A robot's left side panel is screwed along its lower edge, but its upper half needs holding to the frame without tools. The frame offers an upright steel pin, 8 mm across and 14 mm high, on top of a rail; a weld rings its foot for up to 3 mm. Measured from the pin's axis, the inner face of the 3 mm panel is about 136 mm outboard. The panel goes on straight inwards and comes off with a pull of the hand, some dozens of times in its life, outdoors between -10 and 55 °C. Fifty a year are needed.

The panel moves straight at the pin, so a fork that snaps over it needs no other motion. The mouth is nearly 12 mm wide and narrows to 6.6 mm, so each prong gives way by 0.7 mm before the pin drops into its 8.4 mm seat. A 4 mm slit behind the seat makes the prongs 30 mm long. With 7 mm of width at the root and about 33 mm to the throat, the strain is 1.5 × 7 × 0.7 / 33² = 0.7%, which ASA takes repeatedly.

The fork starts 3 mm over the rail, clear of the weld, and is 8 mm thick at the pin. Towards the panel the block deepens to 40 mm, for a tall bonding face on the wall. It is 18 mm wide throughout. I print it with the prongs lying flat, so they bend within the layers and don't split between them.

CAD program (build123d, mm):

```python
"""Front catch left. x = 0 is the robot's middle plane, y points forward, and z = 0 is the fork's underside, 3 over the rail.
The pin's axis stands at x = -220, y = 130, and the panel lies beyond it towards -x. The catch is built on the right, then mirrored."""

import functools
import math
from build123d import *

BASE = dict(
    rings=[
        [(195, 504, 65), (372, 462, 65), (381, 165, 65), (343, -112, 65), (343, -140, 65), (389, -194, 65), (379, -498, 65), (189, -564, 65)],  # under the hem
        [(210, 538, 386), (404, 490, 386), (412, 332, 384), (362, 235, 385), (362, -175, 432), (420, -318, 408), (412, -528, 440), (202, -604, 440)],  # shoulder
        [(180, 452, 448), (335, 408, 438), (364, 308, 422), (318, 245, 452), (310, -240, 540), (345, -335, 492), (335, -440, 498), (166, -490, 506)],  # ridge
        [(120, 312, 554), (222, 262, 559), (246, 202, 565), (260, 82, 577), (250, -98, 595), (226, -188, 604), (176, -258, 611), (82, -298, 615)],  # torso seam
        [(70, 192, 566), (120, 162, 569), (140, 122, 573), (144, 62, 579), (140, -48, 590), (126, -108, 596), (98, -148, 600), (50, -178, 603)],  # ledge
        [(35, 96, 585), (60, 81, 585), (70, 61, 585), (72, 31, 585), (70, -24, 585), (63, -54, 585), (49, -74, 585), (25, -89, 585)],
    ],
    ring_blends=[0, 20, 34, 10, 10, 0],
    column_blends=[220, 130, 10, 14, 14, 18, 110, 200],
)
FOOT_RINGS = [
    [(0, 318, 500), (114, 314, 500), (211, 269, 500), (251, 171, 500), (258, 30, 500), (246, -185, 500), (162, -398, 500), (0, -430, 500)],  # under the seam
    [(0, 244, 690), (95, 240, 690), (180, 205, 690), (222, 130, 690), (246, 30, 690), (228, -85, 690), (138, -172, 690), (0, -182, 690)],  # waist
]
TORSO = dict(
    rings=[
        *FOOT_RINGS,
        [(0, 214, 800), (130, 206, 800), (184, 190, 800), (212, 150, 800), (268, 45, 800), (240, -70, 800), (146, -160, 800), (0, -170, 800)],
        [(0, 224, 852), (135, 215, 852), (186, 202, 852), (210, 164, 852), (274, 42, 852), (246, -76, 852), (150, -166, 852), (0, -176, 852)],  # chin
        [(0, 200, 890), (140, 192, 890), (192, 182, 890), (212, 152, 890), (277, 34, 890), (249, -84, 890), (152, -174, 890), (0, -184, 890)],
        [(0, 62, 1284), (180, 52, 1284), (242, 40, 1284), (260, 18, 1288), (312, -52, 1300), (285, -166, 1304), (173, -260, 1304), (0, -272, 1304)],  # chest
        [(0, 46, 1318), (180, 37, 1318), (240, 26, 1318), (258, 6, 1320), (310, -54, 1323), (284, -166, 1327), (172, -259, 1330), (0, -271, 1330)],  # shoulder
        [(0, 0, 1326), (150, -6, 1325), (208, -14, 1324), (232, -24, 1324), (286, -62, 1325), (266, -160, 1327), (164, -243, 1329), (0, -252, 1329)],
        [(0, -12, 1326), (60, -14, 1326), (90, -36, 1326), (104, -60, 1326), (110, -100, 1326), (102, -160, 1326), (60, -205, 1326), (0, -210, 1326)],  # round the neck
        [(0, -80, 1326), (12, -81, 1326), (19, -85, 1326), (24, -92, 1326), (26, -104, 1326), (24, -118, 1326), (14, -129, 1326), (0, -130, 1326)],
    ],
    ring_blends=[0, 70, 36, 16, 18, 12, 14, 14, 10, 0],
    column_blends=[60, 60, 60, 60, 70, 70, 80, 80],
)
FOOT = dict(
    rings=[
        *FOOT_RINGS,
        [(0, 182, 742), (26, 180, 742), (48, 164, 742), (60, 140, 742), (62, 108, 742), (50, 78, 742), (26, 56, 742), (0, 54, 742)],  # round the lidar
        [(0, 142, 742), (9, 141, 742), (16, 135, 742), (20, 127, 742), (21, 117, 742), (17, 107, 742), (9, 100, 742), (0, 99, 742)],
    ],
    ring_blends=[0, 8, 8, 0],
    column_blends=TORSO["column_blends"],
)
HEAD_TUB = dict(
    rings=[
        [(0, -92, 1372), (12, -92, 1372), (13, -106, 1372), (10, -117, 1372), (0, -118, 1372)],
        [(0, 85, 1372), (170, 85, 1372), (170, -120, 1372), (140, -225, 1372), (0, -232, 1372)],
        [(0, 110, 1372), (205, 110, 1372), (205, -130, 1376), (180, -264, 1385), (0, -274, 1385)],
        [(0, 115, 1450), (220, 115, 1450), (215, -135, 1450), (190, -281, 1450), (0, -292, 1450)],
    ],
    ring_blends=[0, 12, 10, 0],
    column_blends=[20, 20, 110, 70, 90],
)
HEAD_CAP = dict(  # its walls lean in by a degree and a half to leave the tool
    rings=[
        [(0, 115, 1420), (213, 115, 1420), (213, -134, 1420), (188, -278, 1420), (0, -289, 1420)],
        [(0, 113, 1532), (210, 113, 1532), (210, -133, 1530), (186, -276, 1524), (0, -286, 1524)],
        [(0, 80, 1541), (120, 80, 1540), (120, -120, 1540), (105, -205, 1535), (0, -212, 1535)],
        [(0, -60, 1542), (20, -60, 1542), (20, -90, 1542), (18, -110, 1542), (0, -112, 1542)],
    ],
    ring_blends=[0, 10, 50, 0],
    column_blends=[20, 20, 110, 70, 90],
    roofed=True,
)
CAGES = dict(base=BASE, torso=TORSO, foot=FOOT, tub=HEAD_TUB, cap=HEAD_CAP)
WALL = 3  # formed shells
BOND = 0.1
FAR = 700  # beyond any panel
CATCHES, CATCH_PIN = {"front": 130, "rear": -130}, (8, 14)  # y of the pins on the side rails, on which the side panels snap; across, high
TAB = 8  # thickness of the fork at the pin
PRONG, BARB = (9, 30), 0.7  # the forks of chest and side panels: half width, length; what each prong rides over
RIVET_NUT_HEAD = 1.5
SHELL_HOLE = 6.5  # a first hole, which the pin's wider seat takes up
TRACK = 440
TUBE = 30
FLOOR_Z = 85
SILL_Z = FLOOR_Z + RIVET_NUT_HEAD
BAY_Z = SILL_Z + TUBE
POST = 230
FRAME_TOP = BAY_Z + POST


def spans(lines, blends, closed):
    """A chain of cage lines as straights and rounded corners: three (line, next line, share of the way) each."""
    n, out, shares = len(lines), [], []
    steps = [(k, (k + 1) % n) for k in range(n if closed else n - 1)]
    for a, b in steps:
        length = sum((p - q).length for p, q in zip(lines[a], lines[b])) / len(lines[a])
        room = length if length > 1.15 * (blends[a] + blends[b]) else blends[a] + blends[b]
        shares.append((blends[a] / room, 1 - blends[b] / room))
    for k, ((a, b), (start, end)) in enumerate(zip(steps, shares)):
        if closed or k:
            out.append([(*steps[k - 1], shares[k - 1][1]), (a, b, 0), (a, b, start)])
        if end - start > 1e-6:
            out.append([(a, b, start), (a, b, (start + end) / 2), (a, b, end)])
    return out


@functools.cache
def surface(name):
    """A cage's smooth surface as rows of patches: the 4 x 4 Bezier poles of each, and those of its inward normal."""
    cage, thirds = CAGES[name], (0, 1 / 3, 2 / 3, 1)
    sides = [k for k, p in enumerate(cage["rings"][0]) if p[0]][::-1]
    rings = [[Vector(p) for p in ring] + [Vector(-ring[k][0], *ring[k][1:]) for k in sides] for ring in cage["rings"]]
    rounds = spans(list(zip(*rings)), cage["column_blends"] + [cage["column_blends"][k] for k in sides], True)

    def between(points, a, b, share):
        return points[a] * (1 - share) + points[b] * share

    def point(p, t):
        return p[0] * (1 - t) ** 2 + p[1] * (2 * t * (1 - t)) + p[2] * t**2

    def slope(p, t):
        return (p[1] - p[0]) * (1 - t) + (p[2] - p[1]) * t

    def poles(p):
        return [p[0], (p[1] * 18 - p[0] * 5 - p[2] * 9 + p[3] * 2) / 6, (p[2] * 18 - p[3] * 5 - p[1] * 9 + p[0] * 2) / 6, p[3]]

    def patch(up, around):
        grid = [[between({k: between(rings[k], *u) for k in v[:2]}, *v) for v in up] for u in around]
        levels = [([point(c, v) for c in grid], [slope(c, v) for c in grid]) for v in thirds]
        points = [[point(ring, u) for u in thirds] for ring, rise in levels]
        normals = [[slope(ring, u).cross(point(rise, u)).normalized() for u in thirds] for ring, rise in levels]
        return [list(zip(*map(poles, zip(*map(poles, net))))) for net in (points, normals)]

    return [[patch(up, around) for around in rounds] for up in spans(rings, cage["ring_blends"], False)]


def patches(name, depth):
    """The surface moved inward by depth; its first and last rings stay level."""
    rows = [[[[p + n * depth for p, n in zip(*line)] for line in zip(*patch)] for patch in row] for row in surface(name)]
    for end in (0, -1):
        level = rows[end][0][end][0].Z
        for net in rows[end]:
            net[end] = [Vector(p.X, p.Y, level) for p in net[end]]
    return rows


def lid(rows, end):
    return Face(Wire([Edge.make_bezier(*net[end]) for net in rows[end]]))


def sewn(nets, lids):
    return Solid(Shell([Face.make_bezier_surface(net) for net in nets] + lids))


@functools.cache
def hull(name, depth=0):
    """The solid that a cage encloses, less depth all round."""
    rows = patches(name, depth)
    return sewn(sum(rows, []), [lid(rows, 0), lid(rows, -1)])


@functools.cache
def spot(name, start, way):
    """The plane that touches a cage's surface where a line from inside leaves it; its x is level."""
    at, normal = max(hull(name).find_intersection_points(Axis(start, way)), key=lambda hit: hit[0].dot(Vector(way)))
    return Plane(at, x_dir=Vector(0, 0, 1).cross(normal), z_dir=normal)


def rounded(points, closed=True, grow=0):
    """A line through points (x, y, corner radius if any), moved to its right by grow."""
    spots, n, corners = [Vector(p[:2]) for p in points], len(points), []
    for k, p in enumerate(spots):
        come = (p - spots[k - 1] if closed or k else spots[1] - p).normalized()
        go = (spots[(k + 1) % n] - p).normalized() if closed or k < n - 1 else come
        turn = math.atan2(come.cross(go).Z, come.dot(go))
        right = (come + go).normalized().cross(Vector(0, 0, 1))
        p += right * (grow / math.cos(turn / 2))
        r = math.copysign(points[k][2], turn) + grow if len(points[k]) > 2 else 0
        back = r * math.tan(turn / 2)
        corners.append((p - come * back, p - right * (r / math.cos(turn / 2) - r), p + go * back) if back > 1e-6 else (p,))
    edges = []
    for k, corner in enumerate(corners):
        if len(corner) > 1:
            edges.append(Edge.make_three_point_arc(*corner))
        if (closed or k < n - 1) and (corners[(k + 1) % n][0] - corner[-1]).length > 1e-6:
            edges.append(Edge.make_line(corner[-1], corners[(k + 1) % n][0]))
    return Wire(edges)


def outline(points, grow=0):
    """The face inside anticlockwise points (x, y, corner radius if any), grown all round."""
    return Face(rounded(points, grow=grow))


def both(points):
    """Points on the right, followed by their mirror images."""
    return [*points, *[(-p[0], *p[1:]) for p in reversed(points) if p[0]]]


def prism(plane, face, start=-FAR, end=FAR):
    return Solid.extrude(plane.offset(start) * face, plane.z_dir * (end - start))


def rod(plane, d, start, end):
    return Solid.make_cylinder(d / 2, end - start, plane.offset(start))


def moved(plane, *by):
    return Plane(plane.location * Pos(*by))


def seen_from(plane, shape):
    return plane.location.inverse() * shape


def drill(plane, points, d, start=-FAR, end=FAR):
    """Round holes at points of a plane, in the piece being built."""
    add([rod(moved(plane, *p[:2]), d, start, end) for p in points], mode=Mode.SUBTRACT)


def cut(*solids):
    for solid in solids:
        add(solid, mode=Mode.SUBTRACT)


def blunt(block, way, by=1):
    """Takes the corner that points one way off the block being built."""
    tip = round(max(corner.center().dot(Vector(way)) for corner in block.vertices()))
    cut(rod(Plane((0, 0, 0), z_dir=way), 2 * FAR, tip - by, FAR))


def fork_slit(stud):
    """The slit of a fork that snaps over a stud; its mouth looks along -y."""
    throat = stud / 2 - BARB
    return outline(both([(throat + 3, -11), (throat, -3.5), (throat, 0), (2, 0), (2, PRONG[1], 2)]))


@functools.cache
def side_catch(end):
    """Holds the upper half of a side panel to the frame."""
    y, pin = CATCHES[end], (TRACK / 2, CATCHES[end])
    with BuildPart() as catch:
        add(boss("base", CATCH_LEVEL, pin, (y - PRONG[0], y + PRONG[0]), 40, slanted=False))
        drill(Plane.XY, [pin], CATCH_PIN[0] + 0.4)
        cut(prism(Plane((*pin, 0), x_dir=BEHIND), fork_slit(CATCH_PIN[0])))
    return catch.part


def boss(cage, plane, screw, y, height, slanted=True):
    """A block bonded to a shell's right wall between two y, with a tab that reaches in to screw, here the place of the frame's pin; it stands on plane."""
    middle = plane.from_local_coords((0, sum(y) / 2, height))
    wall = round(spot(cage, tuple(middle), (1, 0, 0)).origin.X)
    profile = outline([(screw[0] - 10, 0), (FAR, 0), (FAR, height), (wall - 16, height), (screw[0] + 10, TAB), (screw[0] - 10, TAB)])
    with BuildPart() as block:
        add(prism(Plane.XZ, profile, -y[1], -y[0]) & seen_from(plane, hull(cage, WALL + BOND)))
        if slanted:
            blunt(block.part, RIGHT, 2)
        drill(Plane.XY, [screw], SHELL_HOLE)
    return block.part


CATCH_LEVEL = Plane.XY.offset(FRAME_TOP + 3)  # over the pins' welds
RIGHT = (1, 0, 0)
BEHIND = (0, -1, 0)
piece = side_catch("front")

with BuildPart() as other:
    mirror(piece, about=Plane.YZ, mode=Mode.REPLACE)

result = other.part
```
